Design the shelf for a robot's electronics, about 2.5 kg. It slides in loaded from the robot's open side, along y, before the nose and tail skins go on (they leave a doorway only 219 mm wide), and spreads the drivers' heat. Datum: its centre.

- Walls at x = ±122; doors at y = ±218.
- It rests on bars from x = ±110 to the walls, with M4 threads at (±116, ±203). Flanges overhead hide the bars up to y = ±196.
- M4 threads for units: (±5, ±168), (±105, ±168), (1, 62), (105, 62), (41, -102), (103, -102), (42, -56), (102, -56), (-95, 108), (-21, 108), (-98, 66), (-18, 66), (15, -22), (49, -22), (63, -22), (105, -22).
- Pressed-in M3 board pillars, 4.2 mm: (-56 ± 45, 2 ± 30), (-37 ± 65, -84 ± 39), (-37, -102).
- Battery foam pushes up from below.
- 400 a year.

The drivers' heat asks for a good conductor, and the way in asks for a flat shelf. A bare 3 mm sheet of 5052 aluminium is both, and it is stiff enough over the 220 mm between the bars. It is laser-cut without a bend; only the pillar holes are drilled, to hold their size.

Between the walls it is 242 mm wide, so 1 mm stays free on each side. A loaded tray with so little play would catch on the walls' edges, so each corner runs out into a short ear that tapers by 3 mm and leads it in.

The ears also carry the fixing. They reach y = ±212, and their 5.2 mm holes at ±203 lie beyond the flanges, where a key gets at them from above.

Holes of 5.4 mm take M4 clinch nuts under the units, because 3 mm of soft sheet gives a poor thread for units that are changed in service.

The model, in CadQuery:

```python
"""Electronics tray. Aluminium, so that it spreads the drivers' heat. Its tapered ears lead it in between the bulkheads.
The origin is on the floor under the tray's centre, 162 below its underside."""

import cadquery as cq

PLATE_T = 3
BULKHEAD_X = 125
CLINCH_HOLE = {4: 5.4, 5: 6.4}
TRAY_Z, TRAY_HALF_W, TRAY_EAR, TRAY_PLAY = 162, 205, 212, 1
LEDGE = 12
TRAY_SCREWS = [(BULKHEAD_X - PLATE_T - LEDGE / 2, y) for y in (-203, 203)]  # beyond the ends of the bulkhead's top flange
DRIVER_AT, DRIVER = (55, 168), (90, 66, 26, 6)
UNITS = {"Computer": ((53, 62), (94, 100, 34, 6)), "Contactor": ((72, -102), (52, 46, 40, 3)), "Main fuse": ((72, -56), (50, 20, 20, 2)),
         "Converter": ((-58, 108), (64, 36, 20, 3)), "Network switch": ((-58, 66), (70, 36, 20, 5)), "Inertial unit": ((32, -22), (24, 24, 12, 2)),
         "Receiver": ((84, -22), (32, 22, 12, 2))}
EAR = 5  # a unit's two screws stand this far off its ends
CONTROL_AT, CONTROL_BOARD = (-56, 2), (100, 70)
POWER_AT, POWER_BOARD, POWER_PROP = (-37, -84), (140, 88), (0, -18)  # a fifth standoff between the two bolted terminals
BOARD_EDGE = 5


def square(half_x, half_y):
    return [(i * half_x, j * half_y) for i in (-1, 1) for j in (-1, 1)]


def both_sides(points):
    """The corners of an outline that is symmetric about u = 0, from those of its right half."""
    return [*points, *[(-x, y) for x, y in reversed(points)]]


def board_holes(size, at=(0, 0)):
    return [(at[0] + x, at[1] + y) for x, y in square(size[0] / 2 - BOARD_EDGE, size[1] / 2 - BOARD_EDGE)]


def unit_holes(size, at=(0, 0)):
    return [(at[0] + side * (size[0] / 2 + EAR), at[1]) for side in (-1, 1)]


DRIVERS = square(*DRIVER_AT)
UNIT_SCREWS = [p for at, size in [*UNITS.values(), *[(at, DRIVER) for at in DRIVERS]] for p in unit_holes(size, at)]
POWER_HOLES = [*board_holes(POWER_BOARD), POWER_PROP]
STANDOFFS = [*board_holes(CONTROL_BOARD, CONTROL_AT), *[(POWER_AT[0] + x, POWER_AT[1] + y) for x, y in POWER_HOLES]]

t, side = PLATE_T, BULKHEAD_X - PLATE_T - TRAY_PLAY
ear = [(side, TRAY_HALF_W), (side - 3, TRAY_EAR), (side - 15, TRAY_EAR), (side - 20, TRAY_HALF_W)]
tray = (
    cq.Workplane("XY", origin=(0, 0, TRAY_Z))
    .polyline(both_sides([*[(x, -y) for x, y in ear[::-1]], *ear]))
    .close()
    .extrude(t)
)
# the roots of the ears, then their tips
tray = tray.edges("|Z").filter(lambda e: abs(abs(e.Center().x) - (side - 20)) < 0.01).fillet(3)
tray = tray.edges("|Z").edges(">Y or <Y").fillet(2)
tray = (
    tray.faces(">Z")
    .workplane(origin=(0, 0, 0))
    .pushPoints(UNIT_SCREWS)
    .hole(CLINCH_HOLE[4])
    .pushPoints(STANDOFFS)
    .hole(4.2)
    .pushPoints(both_sides(TRAY_SCREWS))
    .hole(5.2)
)

result = tray
```
